On each side of a packaging head, one piece carries a column of four fingers, and the same piece must serve left and right. It butts against a cheek; measure outward from the cheek's outer face and upward from the lowest finger. The finger axes lie 40.5 mm out, at heights 0, 85, 170 and 255 mm. Each finger root is a 25 mm spigot that grips 10 mm between a 30 mm shoulder in front and a 35 mm collar behind, followed by a nut 38 mm across. Through the cheek come M5 screws at heights 65, 147 and 230 mm, reaching 11.5 mm in, and 5 mm pins at 49 and 165 mm, standing out 10 mm; the upper one is a diamond pin, relieved toward the lower. Each finger brings 20 N down and 4 N m nose-down. The hall is dry; twenty are needed a year.

Four fingers must stand parallel and on pitch, so I bore all four 25 mm seats in one set-up, in a plate milled from 6061 and anodised. The grip length sets its thickness at 10 mm.

The plate is 60 mm wide. That leaves 19.5 mm outside the finger axis, just enough for the nut's 19 mm radius. It is 302 mm high, and the two outer corners are cut off by 8 mm.

Screws and pins enter the inner edge on the plate's mid-plane, and every seat has a lead-in on both faces. Turned over, the same piece therefore fits the other side. The threads are 14 mm deep and end well short of the seats, which begin 28 mm from the edge.

The fingers' 16 N m tries to twist the plate off the cheek. The two pins, 116 mm apart, take it as about 140 N each.

The model, in build123d:

```python
"""Wing. One piece serves both sides, turned over.

X runs outward from the cheek's outer face and Y upward, with the lowest finger at Y = 169; Z = 0 is the plate's mid-plane.
FIXED_X and CHEEK_X are measured from the middle of the head.
"""

from build123d import *

PITCH = {3: 0.5, 4: 0.7, 5: 0.8, 6: 1, 8: 1.25, 10: 1.5}
TAP_DRILL = {3: 2.5, 4: 3.3, 5: 4.2, 6: 5, 8: 6.8, 10: 8.5}
LEAD_IN = 0.5
DOWEL_D = 5
DOWEL_DEEP = 11
FIXED_X, FIXED_PITCH, FIXED_LOW = 227.5, 85, 169
FIXED_LEVELS = [FIXED_LOW + k * FIXED_PITCH for k in range(4)]
SIDES = (-1, 1)
CORNER = 8
FRAME_M, FRAME_DEEP = 5, 14  # thread in the inner edge, and its depth
CHEEK_X = 187
WING_W = 60
WING_T = 10
WING_LOW = 149
WING_TOP = 451
WING_SCREWS, WING_DOWELS = (234, 316, 399), (218, 334)
ROOT_D = 25
DOWN = (Align.CENTER, Align.CENTER, Align.MAX)
X = Vector(1, 0, 0)
Z = Vector(0, 0, 1)


def at_z(z, points):
    return [(x, y, z) for x, y in points]


WING_SEATS = [(FIXED_X - CHEEK_X, z) for z in FIXED_LEVELS]


def at(point, axis=Z, x_dir=None):
    """The place at a point whose Z runs along axis."""
    return Location(Plane(origin=point, x_dir=x_dir, z_dir=axis))


def mouths(points, way):
    """Places for holes that enter at these points and run along way."""
    return Locations(*[at(point, -way) for point in points])


def drilled(d, deep):
    Cylinder(d / 2, deep, align=DOWN, mode=Mode.SUBTRACT)


def tapped(m, deep):
    drilled(m, deep)
    drilled(TAP_DRILL[m], deep + 2 * PITCH[m])


def seat(d, deep):
    """A reamed or bored hole with its lead-in."""
    drilled(d, deep)
    Cone(d / 2, d / 2 + LEAD_IN, LEAD_IN, align=DOWN, mode=Mode.SUBTRACT)


def blind_dowel(d=DOWEL_D):
    seat(d, DOWEL_DEEP)


with BuildPart() as wing:
    with BuildSketch() as outline:
        with Locations((WING_W / 2, (WING_LOW + WING_TOP) / 2)):
            Rectangle(WING_W, WING_TOP - WING_LOW)
        chamfer(outline.vertices().group_by(Axis.X)[-1], CORNER)
    extrude(amount=WING_T / 2, both=True)
    for side in SIDES:
        with mouths(at_z(side * WING_T / 2, WING_SEATS), -side * Z):
            seat(ROOT_D, WING_T)
    with mouths([(0, z, 0) for z in WING_SCREWS], X):
        tapped(FRAME_M, FRAME_DEEP)
    with mouths([(0, z, 0) for z in WING_DOWELS], X):
        blind_dowel()

result = wing.part
```
